Design the rear end shield of an outer-rotor motor, 2,000 a year. It carries the stator, the rear shaft bearing and the driver board. Zero is the housing's rear shoulder; plus is rearward.

- Housing: 57 mm bore, 1 mm deep; on 52.6 mm, four M2 from 45° and a 2 mm dowel at 180°.
- Stator: 25 mm bore, 2.9 mm round key at 0°, radius 13.4; from −10.07 to 0. Coil ends reach +1.6, between 28 and 41 mm; a thermistor on them, at 270° and radius 16.8, reaches +2.1.
- Rotor: 48.4 mm outside, ending at 0; its inner cup, 18.2 mm, turns inside the stator's front end.
- Bearing: 13 × 4 mm, from −4.8 to −0.8, with a wave spring 0.6 high behind it.
- Encoder wheel: 24.4 mm, from +1.3.
- Board: underside at +4.6, three M2 on 45.2 mm from 30°. Cover: 51 mm bore from +3.3, three M2 on 46.6 mm from 90°.
- Terminals: 3.6 mm at radius 20.5, at 120, 180 and 240°; 2.2 mm at radii 15.4 and 18.2, at 270°.

The winding gives off 12 W at rated load and the stator reacts 1.4 Nm.

Stator and bearing must share an axis with the housing or the air gap is uneven, so the stator seat, outer pilot and bearing seat are turned in one chucking. The stator's heat leaves through this piece, which settles on aluminium, 6061-T6, anodised black.

The stator is bonded on a hub of 24.94 mm, with a groove for its key. The hub is hollow, 22.4 mm, to let the rotor's cup turn inside. The bearing stands in its own thin boss within that hollow, and a lip behind it takes the wave spring.

Over the coil ends the shield thins to a web of 1.1 mm, 0.6 behind them and 0.1 behind the thermistor. Twelve watts crossing it cost about 5 K. The terminals press into this web, so the leads run straight back.

Behind, a rim of 50.96 mm centres the cover. It is milled away between three pads, which carry the board at +4.6. The housing screws' heads sink into pockets open to the edge.

CAD program (build123d, mm):

```python
"""Stator mount. The motor's rear end shield: hub for the stator, seat for the rear bearing, three pads for the board.
Built from its front face with z rearward, so the housing's shoulder, the brief's zero, lies at z = 10.07.
A name that ends in _Z is a station on the whole motor's scale, where that shoulder is at 44."""

import math
from build123d import *

SLIP = 0.04  # play of a pilot, off the shaft
PRESS = 0.02  # interference of a press fit, and play of a close or bonded one
EDGE, LEAD = 0.2, 0.3  # broken edge, lead-in chamfer
CLEAR = {1.6: 1.8, 2: 2.2, 3: 3.4}
MOUTH_D = 49
BOSS_D = 15.4
BALL_OD = 13
BALL_W = 4
REAR_BALL_Z = 39.2
STATOR_BORE_D = 25
STACK_END_Z = 44
SHEET_T = 0.35
VARNISH = 0.01
SHEETS = 28
STACK_L = SHEETS * (SHEET_T + VARNISH) - VARNISH  # stacked to this length within half a sheet
STACK_Z = STACK_END_Z - STACK_L
KEYWAY_D, KEYWAY_R = 3, 13.4
WAVE_ID = 11
WAVE_GAP = 0.6
WAVE_Z = REAR_BALL_Z + BALL_W
SHIELD_D, SHIELD_Z, WEB_Z, SHIELD_END_Z = 57, STACK_END_Z, 46.2, 47.3
HUB_HOLLOW_D, STACK_SEAT_D, COIL_ROOM_D, ROTOR_ROOM, TARGET_ROOM_D, TARGET_ROOM_Z = 22.4, 27.2, 42.2, 0.5, 25.2, 44.9
SMALL_M = 2
SHIELD_PCD = 52.6
SHIELD_ANGLE = 45
SHIELD_SEAT_Z = 45.2
SMALL_SINK_D = 4.2
CLOCK_D = 2
PAD_ID, PAD_CUT_W, PAD_CUT_ARC = 40.6, 8, 86
PHASE_R, PHASE_ANGLES, SENSE_R, SENSE_PITCH, SENSE_ANGLE = 20.5, (120, 180, 240), 16.8, 2.8, 270
PHASE_BUSH_D = 3.6
SENSE_BUSH_D = 2.2
BOARD_Z = 48.6
BOARD_PCD = 45.2
BOARD_ANGLE = 30
COVER_ID = 51
COVER_PCD = 46.6
COVER_ANGLE = 90
UP = (Align.CENTER, Align.CENTER, Align.MIN)


def polar(r, angle):
    return r * math.cos(math.radians(angle)), r * math.sin(math.radians(angle))


def circle_of(pcd, count, angle=0):
    return [polar(pcd / 2, angle + k * 360 / count) for k in range(count)]


def contour(origin, *steps):
    """A turned contour as (radius, z) from the piece's front face, the station origin.
    A step is (diameter, from station, to station, chamfer at its front, chamfer at its rear); a bore's chamfers are negative."""
    points = []
    for d, start, end, front, rear in steps:
        a, b = start - origin, end - origin
        points += [(d / 2 - front, a), (d / 2, a + abs(front))] if front else [(d / 2, a)]
        points += [(d / 2, b - abs(rear)), (d / 2 - rear, b)] if rear else [(d / 2, b)]
    return [(round(r, 4), round(z, 4)) for r, z in points]


def section(outside, inside=None):
    """The half section between two contours, ready to revolve."""
    inside = inside or [(0, outside[0][1]), (0, outside[-1][1])]
    return Face(Wire.make_polygon([(r, 0, z) for r, z in outside + inside[::-1]]))


def ring_section(outer_d, inner_d, start, end):
    return section(contour(0, (outer_d, start, end, 0, 0)), contour(0, (inner_d, start, end, 0, 0)))


def through_hole(d, depth, mouth=0.1):
    """A through hole along +z with a lead-in at z = 0."""
    return Solid.revolve(section(contour(0, (d, 0, depth, -mouth, 0))), 360, Axis.Z)


def from_rear(z, places):
    return Locations(*[Location((x, y, z), (180, 0, 0)) for x, y in places])


SHIELD_AT = circle_of(SHIELD_PCD, 4, SHIELD_ANGLE)
CLOCK_AT = circle_of(SHIELD_PCD, 1, 180)
BOARD_AT = circle_of(BOARD_PCD, 3, BOARD_ANGLE)
COVER_AT = circle_of(COVER_PCD, 3, COVER_ANGLE)
PHASE_AT = [polar(PHASE_R, a) for a in PHASE_ANGLES]
SENSE_AT = [polar(SENSE_R + side * SENSE_PITCH / 2, SENSE_ANGLE) for side in (-1, 1)]


def rim_pocket(centre_r, width, rim_r, flare=0):
    """A screw's pocket on +x, open to the rim; flare breaks its mouth's corners."""
    half, past = width / 2, 2
    mouth = math.sqrt(rim_r**2 - half**2) - flare
    spread = half + (flare + past) * bool(flare)
    side = [(centre_r, half), *[(mouth, half)] * bool(flare), (mouth + flare + past, spread)]
    with BuildSketch() as pocket:
        with BuildLine():
            Polyline(*side, *[(x, -y) for x, y in side[::-1]])
            ThreePointArc((centre_r, -half), (centre_r - half, 0), (centre_r, half))
        make_face()
    return pocket.face()


LIP_Z = WAVE_Z + WAVE_GAP
MOUNT_OUT = contour(STACK_Z, (STATOR_BORE_D - 1.5 * SLIP, STACK_Z, SHIELD_Z, LEAD, 0), (SHIELD_D - SLIP, SHIELD_Z, SHIELD_END_Z, LEAD, LEAD), (COVER_ID - SLIP, SHIELD_END_Z, BOARD_Z, 0, LEAD))
MOUNT_IN = contour(STACK_Z, (HUB_HOLLOW_D, STACK_Z, REAR_BALL_Z, -EDGE, 0), (BALL_OD + PRESS, REAR_BALL_Z, LIP_Z, -LEAD, 0), (WAVE_ID, LIP_Z, TARGET_ROOM_Z, 0, 0),
                   (TARGET_ROOM_D, TARGET_ROOM_Z, SHIELD_END_Z, 0, -EDGE), (PAD_ID, SHIELD_END_Z, BOARD_Z, 0, 0))
PAD_CUT_R = (PAD_ID + COVER_ID) / 4


def arc_strip(radius, width, arc, about=0):
    """A curved strip with round ends, centred on the direction about."""
    a, b, half = about - arc / 2, about + arc / 2, width / 2
    tip = lambda angle, way: Vector(polar(radius, angle)) + Vector(polar(half, angle + 90 * way))
    arcs = [[polar(radius + half, t) for t in (a, about, b)], [polar(radius + half, b), tip(b, 1), polar(radius - half, b)],
            [polar(radius - half, t) for t in (b, about, a)], [polar(radius - half, a), tip(a, -1), polar(radius + half, a)]]
    return Face(Wire([Edge.make_three_point_arc(*points) for points in arcs]))


pocket = rim_pocket(SHIELD_PCD / 2, SMALL_SINK_D, SHIELD_D / 2)
with BuildPart() as mount:
    revolve(section(MOUNT_OUT, MOUNT_IN), Axis.Z)
    revolve(ring_section(MOUTH_D, STACK_SEAT_D, STACK_L, STACK_L + ROTOR_ROOM), Axis.Z, mode=Mode.SUBTRACT)
    revolve(ring_section(COIL_ROOM_D, STACK_SEAT_D, STACK_L, WEB_Z - STACK_Z), Axis.Z, mode=Mode.SUBTRACT)
    revolve(ring_section(HUB_HOLLOW_D, BOSS_D, REAR_BALL_Z - STACK_Z, WAVE_Z - STACK_Z), Axis.Z, mode=Mode.SUBTRACT)
    with Locations((KEYWAY_R, 0)):
        Cylinder(KEYWAY_D / 2, STACK_L, align=UP, mode=Mode.SUBTRACT)
    with BuildSketch(Plane.XY.offset(SHIELD_END_Z - STACK_Z)):
        with PolarLocations(0, len(BOARD_AT), COVER_ANGLE):
            add(arc_strip(PAD_CUT_R, PAD_CUT_W, PAD_CUT_ARC))
    extrude(amount=BOARD_Z - SHIELD_END_Z, mode=Mode.SUBTRACT)
    with BuildSketch(Plane.XY.offset(SHIELD_SEAT_Z - STACK_Z)):
        with PolarLocations(0, len(SHIELD_AT), SHIELD_ANGLE):
            add(pocket)
    extrude(amount=SHIELD_END_Z - SHIELD_SEAT_Z, mode=Mode.SUBTRACT)
    with Locations(*SHIELD_AT):
        Hole(CLEAR[SMALL_M] / 2)
    with Locations(*CLOCK_AT):
        Hole((CLOCK_D + PRESS) / 2)
    for d, places in ((PHASE_BUSH_D, PHASE_AT), (SENSE_BUSH_D, SENSE_AT)):
        with from_rear(SHIELD_END_Z - STACK_Z, places):
            add(through_hole(d, SHIELD_END_Z - SHIELD_Z), mode=Mode.SUBTRACT)
    with from_rear(BOARD_Z - STACK_Z, BOARD_AT):
        add(through_hole(SMALL_M, BOARD_Z - SHIELD_Z), mode=Mode.SUBTRACT)
    with from_rear(SHIELD_END_Z - STACK_Z, COVER_AT):
        add(through_hole(SMALL_M, SHIELD_END_Z - SHIELD_Z), mode=Mode.SUBTRACT)

result = mount.part
```
